- Last gear of a robot vacuum's brush drive; also the shaft that turns the roller.
- Datum: roller axis; z 0 is the motor's mounting face, gears at positive z (mm).
- Driven by a nylon pinion of 13 teeth, module 0.8, profile shift +0.3, 15.6 away, at z 2.6 to 8. Ratio 2:1.
- The pinion's larger wheel passes over this gear from z 8 up.
- Ball bearing 8 x 16 x 5 at z −3 to 2; inner ring 10.6 outside.
- Roller: square socket 6.05 wide, z −4.5 to −6.9, with a 9.4 bore behind it. The user tilts the roller off by 15°.
- 1,260 rpm, peak 0.25 N m. Greased gears.
- 100,000 a year.

Gear, journal and drive square are one acetal moulding, which saves a joint and runs well against the nylon pinion.

- 26 teeth give the 2:1 ratio. They are 4.8 mm wide and stop at z 7.4, so the larger wheel passes 0.6 mm above.
- A 10 mm shoulder rests on the bearing's inner ring only. The journal is 0.09 mm oversize and grips the ring.
- The square is 5.5 mm wide and 5.5 mm long. Its play in the socket lets the roller tilt off. At the peak its shear stress is about 250 / (0.208 x 5.3³) = 8 MPa.
- A 4 mm bore cores the gear and journal and ends before the square, which stays solid where it carries torque.
- A groove in the face thins the web, so the teeth shrink evenly. The gate is on the hub.

CAD program (CadQuery, mm):

```python
"""Roller gear."""

from math import acos, cos, degrees, pi, radians, sin, tan
import cadquery as cq


def polar(radius, angle):
    return radius * cos(radians(angle)), radius * sin(radians(angle))


WALL = 2
DRAFT = 1
SEAT = 0.09  # interference of a bearing or bush; shoulders keep each one in
COARSE = 0.8
ROLLER_TEETH = (12, 45, 13, 26)
SHIFT, BACKLASH = 0.3, 0.14  # in modules
BEARING_688 = (8, 16, 5, 10.6)  # bore, outer, width, split
DRIVE_SQUARE = 5.5
DRIVE_L = 5.5


def wheel(count, module, z0, z1):
    """A wheel with involute teeth, 20 degrees, and a gap toward -x."""
    shift, pitch_r, pressure = -SHIFT, module * count / 2, radians(20)
    base_r, tip_r, root_r = pitch_r * cos(pressure), pitch_r + module * (1 + shift), pitch_r - module * (1.25 - shift)
    half = (pi / 2 + 2 * shift * tan(pressure) - BACKLASH / 2) / count + tan(pressure) - pressure
    start = max(base_r, root_r)
    flank = [(r, degrees(half - tan(acos(base_r / r)) + acos(base_r / r))) for r in (start, (start + tip_r) / 2, tip_r)]
    step = 360 / count
    outline = cq.Workplane("XY", origin=(0, 0, z0)).moveTo(*polar(start, 180 + step / 2 - flank[0][1]))
    for k in range(count):
        at = k * step + 180 + step / 2
        rising, falling = [polar(r, at - a) for r, a in flank], [polar(r, at + a) for r, a in flank[::-1]]
        outline = outline.threePointArc(*rising[1:]).lineTo(*falling[0]).threePointArc(*falling[1:])
        if root_r < base_r:
            outline = outline.lineTo(*polar(root_r, at + flank[0][1])).lineTo(*polar(root_r, at + step - flank[0][1]))
        if k < count - 1:
            outline = outline.lineTo(*polar(start, at + step - flank[0][1]))
    return outline.close().extrude(z1 - z0)


ROLLER_GEAR = (11.8, 8, 2.6)  # from the motor's face: wheel, shoulder, end of the pinion
ROLLER_GEAR_TOP = ROLLER_GEAR[1] - 0.6  # its gate passes under the idler

inner = WALL - BEARING_688[2]

gear = wheel(ROLLER_TEETH[3], COARSE, ROLLER_GEAR[2], ROLLER_GEAR_TOP)

# ring-shaped recess in the top, with drafted walls
lean = (ROLLER_GEAR_TOP - 4.8) * tan(radians(DRAFT))
recess = (
    cq.Workplane("XZ")
    .polyline([(4.2, ROLLER_GEAR_TOP), (7, ROLLER_GEAR_TOP), (7 - lean, 4.8), (4.2 + lean, 4.8)])
    .close()
    .revolve(360, (0, 0, 0), (0, 1, 0))
)
gear = gear.cut(recess)

# shoulder, bearing seat and drive square
shoulder = cq.Workplane("XY", origin=(0, 0, WALL)).circle(5).extrude(ROLLER_GEAR[2] - WALL)
journal = cq.Workplane("XY", origin=(0, 0, inner)).circle((BEARING_688[0] + SEAT) / 2).extrude(WALL - inner)
drive = (
    cq.Workplane("XY", origin=(0, 0, inner))
    .placeSketch(cq.Sketch().rect(DRIVE_SQUARE, DRIVE_SQUARE).vertices().fillet(0.5))
    .extrude(-DRIVE_L, taper=DRAFT)
)
gear = gear.union(shoulder).union(journal).union(drive)

# blind bore from the top
bore = cq.Workplane("XY", origin=(0, 0, ROLLER_GEAR_TOP)).circle(2).extrude(inner + 1 - ROLLER_GEAR_TOP, taper=DRAFT)
result = gear.cut(bore)
```
